- Upright hinge shaft between the two links of a small robot arm; turns ±145°. 60 a year, indoors, with occasional splashes.
- Datum: underside of the upper link, z up.
- Two bearings, 25 x 37 x 7 mm, at z 2 to 9 and z 14 to 21, with 5 mm spacers between their inner rings and between their outer rings.
- Above them a belt pulley, 25 mm bore, with a keyway for a 3 x 3 x 8 mm key centred at z 26.5. A locknut M25 x 1.5, 7 mm high, clamps it from z 32.
- Below, the forearm hangs on a 56 mm pilot whose floor is at z -6.5: six M4 screws on a 40 mm circle, first at 30° from the forearm's axis.
- A 4 mm stop pin, 22.5 mm from the axis, opposite the forearm, runs in the upper link.
- Loads: 4.5 N m tilting, 2.5 N m torque.
- A 4 mm cable with a 16 mm liner passes through the middle.

The liner fixes a 16 mm bore and the bearings a 25 mm outside, so the wall is 4.5 mm. Bending is no worry: 4,500 N mm over 1,277 mm³ is 3.5 MPa. The thin place is under the keyway, which I keep to 1.8 mm deep so that 2.7 mm of wall remain. The key's flank then carries 200 N on 9 mm² in the shaft, or 22 MPa. In the pulley only 1.2 mm of its height bears, so there it is 6 mm² and 33 MPa, which is still little for aluminium.

I turn shaft and flange in one piece from 42CrMo4, so the forearm's pilot runs true to the bearing seats. The seats are 0.005 mm over size for a light press. A 28.5 mm shoulder meets only the lower bearing's inner ring, and the locknut pulls pulley and bearings down against it.

The flange is 56 mm across and 6 mm thick, 0.5 mm clear of the upper link. It has six M4 threads, and a hole 0.02 mm under size that grips the stop pin. Both ends of the bore are chamfered for the cable. Blackening gives modest protection from splashes.

CAD program (build123d, mm):

```python
"""Elbow shaft. M25 x 1.5 at its top for the locknut; the flange carries the forearm."""

import math
from build123d import *

LEAD_IN = 0.5
PRESS = 0.02
K5 = 0.005
UP = (0, 0, 1)
RIGHT = (1, 0, 0)
STOP_PIN = 4
BEARINGS = {"6805": (25, 37, 7), "6804": (20, 32, 7), "696": (6, 15, 5), "688": (8, 16, 5), "708": (8, 22, 7)}
ELBOW_LIP = 2
SPACER_H = 5
ELBOW_BORE = 16
ELBOW_TOP = 39.5
FLANGE_D, ELBOW_FLANGE_T, FLANGE_GAP, FLANGE_PCD, FLANGE_SCREWS, ELBOW_STOP_R = 56, 6, 0.5, 40, 6, 22.5
KEY = 3
KEY_L = 8
KEY_DEPTH = 1.8
ELBOW_KEY_Z = 26.5


def polar(radius, angle):
    return radius * math.cos(math.radians(angle)), radius * math.sin(math.radians(angle))


def ring_of(diameter, count, start=0):
    return [polar(diameter / 2, start + 360 * i / count) for i in range(count)]


ELBOW_BEARING_ZS = (ELBOW_LIP, ELBOW_LIP + BEARINGS["6805"][2] + SPACER_H)
ELBOW_BOSS_Z = ELBOW_BEARING_ZS[1] + BEARINGS["6805"][2]


def on_z(spots, z, out=UP):
    return [Plane((x, y, z), x_dir=RIGHT, z_dir=out).location for x, y in spots]


def turned(*outline):
    """Solid of revolution from (diameter, z) corners."""
    with BuildPart() as body:
        with BuildSketch(Plane.XZ):
            with BuildLine():
                Polyline(*[(d / 2, z) for d, z in outline], close=True)
            make_face()
        revolve(axis=Axis.Z)
    return body.part


def plain(d, depth):
    return turned((0, 0), (d, 0), (d, -depth), (0, -depth))


def holes(cutter, places):
    with Locations(*places):
        add(cutter, mode=Mode.SUBTRACT)


def keyway(diameter, z):
    with BuildPart() as cutter:
        with BuildSketch(Plane.YZ.offset(diameter / 2 - KEY_DEPTH)), Locations((0, z)):
            SlotOverall(KEY_L, KEY, rotation=90)
        extrude(amount=KEY)
    return cutter.part


d, z0, z1 = BEARINGS["6805"][0], -FLANGE_GAP - ELBOW_FLANGE_T, ELBOW_TOP
with BuildPart() as shaft:
    add(turned((ELBOW_BORE + 2, z0), (FLANGE_D - 1, z0), (FLANGE_D, z0 + LEAD_IN), (FLANGE_D, -FLANGE_GAP), (d + 3.5, -FLANGE_GAP), (d + 3.5, ELBOW_LIP), (d + K5, ELBOW_LIP),
               (d + K5, ELBOW_BOSS_Z), (d, ELBOW_BOSS_Z + LEAD_IN), (d, z1 - 1), (d - 2, z1), (ELBOW_BORE + 2, z1), (ELBOW_BORE, z1 - 1), (ELBOW_BORE, z0 + 1)))
    holes(plain(4, ELBOW_FLANGE_T), on_z(ring_of(FLANGE_PCD, FLANGE_SCREWS, 30), -FLANGE_GAP))
    holes(plain(STOP_PIN - PRESS, ELBOW_FLANGE_T), on_z([(-ELBOW_STOP_R, 0)], -FLANGE_GAP))
    add(keyway(d, ELBOW_KEY_Z), mode=Mode.SUBTRACT)

result = shaft.part
```
